- Backs up a rubber buffer that stops a runaway tool carriage at the end of a beam.
- It stands on the beam's roof, which is 4 mm mild steel sheet, flat over a width of 180 mm here. The finished beam is painted as a whole.
- The buffer is 40 mm in diameter and 30 mm long, with an M8 stud 10 mm long. Its axis lies along the beam, 25 mm above the roof.
- Behind the buffer's seat, 230 mm of roof is free.
- Blow at full speed with the motor still pushing: 4.4 kN along the buffer's axis.
- Sparks, dust, no regular service.
- Needed: 120 a year.

The blow acts 25 mm above a thin roof, so it tries to tip the block: 4,400 × 0.025 = 110 N m. The length decides how hard the ends then press and pull on the sheet. At 80 mm the couple is 110 / 0.080 = 1.4 kN; a 40 mm cube would double it.

S235 square bar, 40 × 40 mm, needs only a saw cut and one tapped hole, and it welds straight to the roof. The bar is as wide as the buffer and backs all of it except the top 5 mm. The M8 thread sits 25 mm up the end face and is 13 mm deep, so the 10 mm stud seats before it bottoms. Paint goes on with the beam.

The part in build123d (millimetres):

```python
"""Buffer block. Heights count from the floor, with the beam's roof at z = 1160; the buffer seats on the face at x = 0."""

from build123d import *

PITCH = {3: 0.5, 4: 0.7, 5: 0.8, 6: 1, 8: 1.25, 10: 1.5, 12: 1.75}
CORE = {3: 2.5, 4: 3.3, 5: 4.2, 6: 5, 8: 6.8, 10: 8.5, 12: 10.2}
STOP_BUFFER = (40, 30, 8)
ROOF_Z = 1160
BUFFER_D, BUFFER_L, BUFFER_STUD = STOP_BUFFER  # an overrun at full speed and thrust takes 9 of its 30, at 4.4 kN
BUFFER_Z = 1185
BUFFER_BLOCK_L = 80
RIGHT = (1, 0, 0)
BACK = (0, 1, 0)
CUT = Mode.SUBTRACT
HANGING = (Align.CENTER, Align.CENTER, Align.MAX)


def spots(way, level, points):
    """Places on the face that looks toward way at that level; points give the other two coordinates."""
    k = [abs(v) for v in way].index(1)
    return [Plane((*p[:k], level, *p[k:]), x_dir=BACK if k == 0 else RIGHT, z_dir=way).location for p in points]


def block(xs, ys, zs, mode=Mode.ADD):
    with Locations((min(xs), min(ys), min(zs))):
        Box(abs(xs[1] - xs[0]), abs(ys[1] - ys[0]), abs(zs[1] - zs[0]), align=Align.MIN, mode=mode)


def about(size, middle=0):
    return middle - size / 2, middle + size / 2


def holes(places, d, depth):
    with Locations(*places):
        Cylinder(d / 2, depth, align=HANGING, mode=CUT)


def blind(places, d, depth):
    """Holes that end in the point of a 118 degree drill."""
    holes(places, d, depth)
    with Locations(*[p * Pos(0, 0, -depth) for p in places]):
        Cone(0, d / 2, 0.3 * d, align=HANGING, mode=CUT)


def tapped(places, m, depth):
    """Blind threads, drilled three pitches deeper."""
    blind(places, CORE[m], depth + 3 * PITCH[m])
    holes(places, m, depth)


with BuildPart() as p:
    block((-BUFFER_BLOCK_L, 0), about(BUFFER_D), (ROOF_Z, ROOF_Z + BUFFER_D))
    tapped(spots(RIGHT, 0, [(0, BUFFER_Z)]), BUFFER_STUD, 13)

result = p.part
```
